Job: guide one edge of an expansion module as it slides into a switch, and stop that edge from lifting.

Datum: the line through the two fixing screws, on the case floor; sizes in mm.
- The fixing screws are M3 x 6, come up through the 1.21 mm floor and stand 75 apart along the slide.
- The module's floor is sheet 1 mm thick. It slides on the case floor with its edge 5.5 from the screw line.
- The module's side wall rises 8 from the screw line.
- On the other side the case wall stands 4.88 from the screw line.
- The module enters by hand from the front, so its corner must find its way in.
- Along the slide, 140 is free.
- Dry indoor air; 8,000 pieces a year.

A flat strip with one raised wing does both jobs. The web is 6.8 mm wide and lies on the case floor. The wing steps up 1.3 mm, which leaves 0.3 mm over the module's 1 mm floor, and ends 7.8 mm from the screw line. It therefore covers the module's edge by 2.3 mm and stays clear of its side wall.

The strip is galvanised steel, 0.91 mm, from a progressive die. The zinc protects the faces, and no later finish is needed in dry air.

At 128 mm long it guides the module over most of its travel. The wing's two end corners are chamfered 5 mm, which eases the module's side wall past them and cuts through the step. Chamfers of 2 mm would miss the step, and the corner of the module's floor would strike the blunt end of the strip if it came in over 0.7 mm too near the screw line. With 5 mm it meets a slope up to 2.7 mm too near.

A level wing would also stop a floor that comes in over 0.3 mm high. The wing's last 15 mm at each end therefore turns up, by 1.5 mm where the chamfer meets the wing's outer edge, and takes a floor up to 1.8 mm high. The level 98 mm between the ends holds the module down.

Bare sheet would give an M3 screw under two turns. Extruded collars raise the thread to 1.9 mm without a nut.

CAD program (CadQuery, mm):

```python
"""Side guide."""

import math

import cadquery as cq

SKIN = 0.91
BEND_R = 0.8
COLLAR, JOGGLE = 1, 1.6  # height of M3 collars; run of the wing's step
GUIDE_W = 15.6
GUIDE_WEB = 6.8
GUIDE_LIFT = 1.3
GUIDE_L, GUIDE_SCREW = 128, 37.5
LEAD = 5  # chamfers in plan; they cut through the step
TURN_L, TURN_UP = 15, 2.25  # turned-up ends of the wing, before the chamfers
GUIDE_THREADS = [(0, s * GUIDE_SCREW) for s in (-1, 1)]
THREAD = 3

web = GUIDE_WEB / 2
step = web + JOGGLE


def bends(*corners):
    """Selector of the bend edges at the (x, z) corners."""
    first, second = [cq.selectors.NearestToPointSelector((x, 0, z)) for x, z in corners]
    return first + second


def strip(lift, end):
    """Strip from y = -end to end, with its wing raised by lift."""
    top = lift + SKIN
    # sideways shift of the sheet's corners from its middle line
    miter = SKIN / 2 * math.tan(math.atan2(lift, JOGGLE) / 2)
    return (
        cq.Workplane("XZ")
        .polyline(
            [
                (-web, 0),
                (web + miter, 0),
                (step + miter, lift),
                (GUIDE_W / 2, lift),
                (GUIDE_W / 2, top),
                (step - miter, top),
                (web - miter, SKIN),
                (-web, SKIN),
            ]
        )
        .close()
        .extrude(end, both=True)
        .edges("|Y")
        .edges(bends((web - miter, SKIN), (step + miter, lift)))
        .fillet(BEND_R)
        .edges("|Y")
        .edges(bends((web + miter, 0), (step - miter, top)))
        .fillet(BEND_R + SKIN)
    )


# The wing rises from the level strip's end face to that of a higher one.
level = strip(GUIDE_LIFT, GUIDE_L / 2 - TURN_L)
high = strip(GUIDE_LIFT + TURN_UP, GUIDE_L / 2)
sections = [part.faces(">Y").wires().val() for part in (level, high)]
turned_end = cq.Workplane("XY").add(cq.Solid.makeLoft(sections, True))
guide = level.union(turned_end).union(turned_end.mirror("XZ"))

# A square on its point at each end corner of the wing cuts the chamfer.
corners = (
    cq.Workplane("XY")
    .pushPoints([(GUIDE_W / 2, s * GUIDE_L / 2) for s in (-1, 1)])
    .polygon(4, 2 * LEAD)
    .extrude(GUIDE_W, both=True)
)

# Extruded and tapped holes.
collars = (
    cq.Workplane("XY")
    .pushPoints(GUIDE_THREADS)
    .circle((THREAD + SKIN) / 2)
    .extrude(SKIN + COLLAR)
)
holes = (
    cq.Workplane("XY")
    .pushPoints(GUIDE_THREADS)
    .circle(THREAD / 2)
    .extrude(SKIN + COLLAR)
)

result = guide.cut(corners).union(collars).cut(holes)
```
